We want a weatherproof cover for the right half of one face of a robot's upper arm. It must slide off sideways to bare the belts. Datum: shoulder axis, y toward the elbow, z outward.

Seams with the neighbouring covers lie at x = 0 and z = 0; a sealing strip with a 1.2 mm web is squeezed between the edges. Shafts pass out at (0, 0), 62 mm across, and (0, 375), 48 mm. Each carries a V-ring, whose lip presses on the cover's inner face round the opening. A frame plate at z = 21 offers fixing points, screwed from behind, at (66, -72), (16, 120) and (16, 276).

Inside are a belt pulley of 78 mm radius about the shoulder, up to z = 52; another of 36 mm radius at (0, -136), up to z = 72; and a motor 57 mm square at (63, -130.5), up to z = 60. A column passes at z = 86. Beyond y = 170 the forearm swings past at z = 36. Twenty a year, outdoors.

I form this cover from ASA, which stands sunlight, on a tool that 20 pieces a year can pay for. The wall is 2 mm and the sides lean 3° to release.

Depth follows what lies beneath. Round the motor and pulleys a pod stands 83 mm deep, 3 mm short of the column. It is 105 mm wide at the top and 100 mm at the bottom, and runs from y = -184 to 102. From there the cover drops to 33 mm deep and 45 mm wide, 3 mm under the forearm, and flares to a 55 mm radius round the elbow.

Because the edge at x = 0 cuts through both shaft openings, the half slides away with the shafts in place. The openings are 3 mm larger than the shafts. Both seam edges stand back 0.5 mm, so the 1.2 mm strip is squeezed in a 1 mm gap. The face has no screw holes, since the fixings come from behind, into three M4 standoffs that are glued to its inner face: one of 60 mm in the pod and two of 10 mm beyond it.

The model, in FreeCAD:

```python
"""Right arm shell. The near shell is parted along the link, through both shafts: each half slides off sideways, and bares the belts."""

import math
import FreeCAD as App
import Part
from FreeCAD import Vector

WALL, DRAFT = 2, 3
POD_TOP, POD_BOTTOM, POD_HALF_TOP, POD_HALF_BOTTOM, POD_ARCH_R, POD_CORNER_R, POD_EDGE_R = 102, -184, 105, 100, 85, 42, 20
SLIM_HALF, SLIM_EDGE_R, HEAD_R, FLARE_R = 45, 13, 55, 300
POD_DEPTH, SLIM_DEPTH = 83, 33  # to each side of the seam
SEAM_GAP = 0.5
SHOULDER_LAND = 62
UPPER_L = 375
ELBOW_LAND = 48


def hole(x, y, d, top):
    """A hole right through, down from the face at top."""
    return Part.makeCylinder(d / 2, 400, Vector(x, y, top - 400))


def ring(outline, grow, z):
    """The outline as a wire at height z, moved outward by grow."""
    arcs = []
    for x, y, r, start, end in outline:
        angles = [math.radians(a) for a in (start, (start + end) / 2, end)]
        arcs.append([Vector(x + (r + grow) * math.cos(a), y + (r + grow) * math.sin(a), z) for a in angles])
    edges = []
    for i, arc in enumerate(arcs):
        if arcs[i - 1][2].distanceToPoint(arc[0]) > 1e-6:
            edges.append(Part.makeLine(arcs[i - 1][2], arc[0]))
        edges.append(Part.Arc(*arc).toShape())
    return Part.Wire(edges)


def pad(outline, height, edge, grow=0, foot=0, draft=DRAFT):
    """A drafted block on an outline, its top edge rounded. grow moves every face outward; foot carries it on below the rim.

    The outline is a list of arcs (x, y, radius, start, end), joined by tangent lines. The angles are those of
    the outward normal, and a hollow arc has a negative radius."""
    slope = math.tan(math.radians(draft))
    top = height + grow
    rim = grow / math.cos(math.radians(draft)) + foot * slope
    low = ring(outline, rim, -foot)
    high = ring(outline, rim - (foot + top) * slope, top)
    block = Part.makeLoft([low, high], True, True)
    return block.makeFillet(edge + grow, [e for e in block.Edges if e.CenterOfMass.z > top - 0.01])


def upper_skin(grow=0, foot=0):
    """Half the upper arm as a solid: the motor pod, and the slim link that flares into its round head."""
    lean = math.atan((POD_HALF_TOP - POD_HALF_BOTTOM) / (POD_TOP - POD_BOTTOM))
    corner_y = POD_BOTTOM + POD_CORNER_R
    corner_x = POD_HALF_BOTTOM + POD_CORNER_R * math.tan(lean) - POD_CORNER_R / math.cos(lean)
    arch_y = POD_TOP - POD_ARCH_R
    arch_x = POD_HALF_TOP - POD_ARCH_R * math.tan(lean) - POD_ARCH_R / math.cos(lean)
    tilt = math.degrees(lean)
    pod = [
        (corner_x, corner_y, POD_CORNER_R, -90, -tilt),
        (arch_x, arch_y, POD_ARCH_R, -tilt, 90),
        (-arch_x, arch_y, POD_ARCH_R, 90, 180 + tilt),
        (-corner_x, corner_y, POD_CORNER_R, 180 + tilt, 270),
    ]

    flare_x = SLIM_HALF + FLARE_R
    flare_y = UPPER_L - math.sqrt((HEAD_R + FLARE_R) ** 2 - flare_x ** 2)
    turn = math.degrees(math.acos(flare_x / (HEAD_R + FLARE_R)))
    slim = [
        (SLIM_HALF - 20, 20, 20, -90, 0),
        (flare_x, flare_y, -FLARE_R, 0, -turn),
        (0, UPPER_L, HEAD_R, -turn, 180 + turn),
        (-flare_x, flare_y, -FLARE_R, 180 + turn, 180),
        (-(SLIM_HALF - 20), 20, 20, 180, 270),
    ]

    skin = pad(pod, POD_DEPTH, POD_EDGE_R, grow, foot)
    skin = skin.fuse(pad(slim, SLIM_DEPTH, SLIM_EDGE_R, grow, foot)).removeSplitter().Solids[0]
    # where the link runs into the arch of the pod
    seam = [
        e for e in skin.Edges
        if POD_TOP - 12 < e.CenterOfMass.y < POD_TOP
        and abs(e.CenterOfMass.x) < SLIM_HALF + 1
        and 1 - foot < e.CenterOfMass.z < SLIM_DEPTH + 1
    ]
    return skin.makeFillet(6 - grow, seam)


SHELL_PLAY = 3  # on the diameter, round each shaft


def upper_shell():
    return upper_skin().cut(upper_skin(-WALL, 10))


shell = upper_shell()
shell = shell.cut(hole(0, 0, SHOULDER_LAND + SHELL_PLAY, POD_DEPTH))
shell = shell.cut(hole(0, UPPER_L, ELBOW_LAND + SHELL_PLAY, POD_DEPTH))
shell = shell.common(Part.makeBox(200, 800, 200, Vector(SEAM_GAP, -250, SEAM_GAP)))

result = shell
Part.show(result)
```
